This piece joins a drone's folding rotor arm to its frame, two plates 50 mm apart. From a datum midway between the hinge pins and plates, x outward, the 10 mm upright pins stand at y = ±26; the arm's 29.8 mm thick tongue ends flat at x = -10, with 10 mm radii round the pins, and swings back up to 126° about one pin. The other is a ball-lock pin with 50 mm of grip.

Lift of 260 N acts at x = 525, giving 137 N m at the pins. A landing leg hangs from an M8 screw at x = -83, fitted from above, and a 12 mm bundle of leads runs inward between the pins and needs a clip. The shop needs 400 a year, for service in spray mist.

The moment reaches the fork as 1.7 kN per pin at each lug. The lugs are 10 mm thick with 10 mm radius eyes; bearing is 18 MPa where a spot face leaves 9.5 mm. That face sets the grip to 49.5 mm, so the lock pin's balls can spring out below.

The fork is 30 mm high. Its flat back stops the open arm, and its slanted ends stop it at 126°.

Four M5 threads in each face, in two rows 84 mm apart, pass the load into both plates. Between the rows the body narrows to 34 mm round a 28 mm channel, leaving 3 mm walls. The channel opens upward for the leads and the leg screw's key, over a 6 mm floor that the M8 screw clamps. A 25 mm bore leads on between the pins, and a 4.5 mm side hole takes the clip.

I mill it from 7075-T6: 400 a year doesn't pay for a forging die, and most features are reached from above. Bare, this alloy would pit in the spray mist, so the finished part is anodised.

The part in CadQuery (millimetres):

```python
"""Arm root."""

import math
import cadquery as cq

FRONT_FOLD = 126
CLEAR = {3: 3.4, 4: 4.5, 5: 5.5, 6: 6.6, 8: 9}
PITCH = {3: 0.5, 4: 0.7, 5: 0.8, 6: 1, 8: 1.25}
LEAD_IN = 0.4
FRAME_GAP = 50
PIN_D = 10
PIN_Y = 26
LUG_R = 10
FORK_GAP = 30
ROOT_BACK, ROOT_FACE, ROOT_HALF, ROOT_WAIST, ROOT_CHANNEL, ROOT_FLOOR, ROOT_WALL = -112, -10.03, 26, 17, 28, 6, -26
ROOT_BOLTS = [(x, y) for x in (-22, -106) for y in (-20, 20)]
ROOT_THREAD, CABLE_BORE, CABLE_LEAD_IN = 15, 25, 1
ROOT_CLIP_X = -56  # a clip on the channel's wall takes the fold's pull off the leads
PIN_SEAT, PIN_GRIP = 16, 49.5  # the spot face lets the balls of a 50 mm lock pin spring out under the root
THIN_HOSE = (4, 7)
LEG_X = -83
P_CLIPS = {"Root clip": (12, 1.2, 10, 14, 19, 2.6, 4.4), "Hose clip": (THIN_HOSE[1], 2.3, 12, 12, 18, 1.8, 5.3)}


def knuckle(reach):
    """Both pin eyes, drawn out to the body that lies at x = reach."""
    lean = math.asin(LUG_R / abs(reach))
    eye_x = math.copysign(LUG_R * math.sin(lean), reach)
    eye_y = PIN_Y + LUG_R * math.cos(lean)
    tip = -math.copysign(LUG_R, reach)
    mid_x, mid_y = tip * math.sqrt(0.5), PIN_Y + LUG_R * math.sqrt(0.5)
    return (
        cq.Workplane("XY")
        .moveTo(reach, PIN_Y)
        .lineTo(eye_x, eye_y)
        .threePointArc((mid_x, mid_y), (tip, PIN_Y))
        .lineTo(tip, -PIN_Y)
        .threePointArc((mid_x, -mid_y), (eye_x, -eye_y))
        .lineTo(reach, -PIN_Y)
        .close()
    )


def fork_slot():
    """The back of the fork; its slanted ends stop the tongue when the arm is folded right back."""
    a = math.radians(FRONT_FOLD - 0.1)
    corner = PIN_Y + ROOT_FACE * (math.sin(a) - 1) / math.cos(a)
    side = [(ROOT_FACE, corner), (ROOT_FACE + 24 * math.cos(a), corner + 24 * math.sin(a)), (20, 45)]
    return side + [(x, -y) for x, y in reversed(side)]


FORK = fork_slot()
ROOT_CLIP_SCREW = (ROOT_CLIP_X, ROOT_WAIST, P_CLIPS["Root clip"][3])


def make_arm_root():
    half = FRAME_GAP / 2
    top = cq.Workplane("XY", origin=(0, 0, half))
    bottom = cq.Workplane("XY", origin=(0, 0, -half))
    side = [(ROOT_BACK, ROOT_HALF), (-100, ROOT_HALF), (-91, ROOT_WAIST), (-40, ROOT_WAIST), (-31, ROOT_HALF), (ROOT_FACE, ROOT_HALF)]
    root = (
        cq.Workplane("XY")
        .polyline(side + [(x, -y) for x, y in reversed(side)])
        .close()
        .extrude(half, both=True)
        .edges("|Z")
        .filter(lambda e: abs(abs(e.Center().y) - ROOT_WAIST) < 0.1)
        .fillet(9)
    )
    root = (
        root.union(knuckle(-29).extrude(half, both=True))
        .edges("|Z")
        .filter(lambda e: abs(e.Center().x + 29) < 0.1)
        .fillet(9)
    )
    root = root.cut(cq.Workplane("XY").polyline(FORK).close().extrude(FORK_GAP / 2, both=True))

    # cable channel
    channel = (
        cq.Workplane("XY", origin=(ROOT_WALL - 60, 0, ROOT_FLOOR - half))
        .box(120, ROOT_CHANNEL, FRAME_GAP, centered=(True, True, False))
        .edges("|Z")
        .fillet(9)
    )
    root = root.cut(channel)
    cable = (
        cq.Workplane("YZ", origin=(ROOT_FACE, 0, 0))
        .circle(CABLE_BORE / 2)
        .extrude(ROOT_WALL - 9 - ROOT_FACE)
    )
    root = (
        root.cut(cable)
        .edges("%CIRCLE")
        .filter(lambda e: abs(e.Center().x - ROOT_FACE) < 0.01 and abs(e.radius() - CABLE_BORE / 2) < 0.01)
        .chamfer(CABLE_LEAD_IN)
    )
    root = root.cut(cq.Workplane("XZ", origin=ROOT_CLIP_SCREW).circle(CLEAR[4] / 2).extrude(ROOT_WAIST))

    root = root.copyWorkplane(top).pushPoints(ROOT_BOLTS).hole(5 - PITCH[5])
    root = root.copyWorkplane(top).pushPoints(ROOT_BOLTS).hole(5, ROOT_THREAD)
    root = root.copyWorkplane(bottom).pushPoints(ROOT_BOLTS).circle(5 / 2).cutBlind(ROOT_THREAD)
    root = root.copyWorkplane(bottom).pushPoints([(LEG_X, 0)]).circle(CLEAR[8] / 2).cutBlind(half)
    root = (
        root.copyWorkplane(top)
        .pushPoints([(0, PIN_Y), (0, -PIN_Y)])
        .cboreHole(PIN_D, PIN_SEAT, FRAME_GAP - PIN_GRIP)
        .edges("%CIRCLE")
        .filter(lambda e: abs(e.Center().z - (PIN_GRIP - half)) < 0.01 and abs(e.radius() - PIN_D / 2) < 0.01)
        .chamfer(LEAD_IN)
    )
    return root


result = make_arm_root()
```
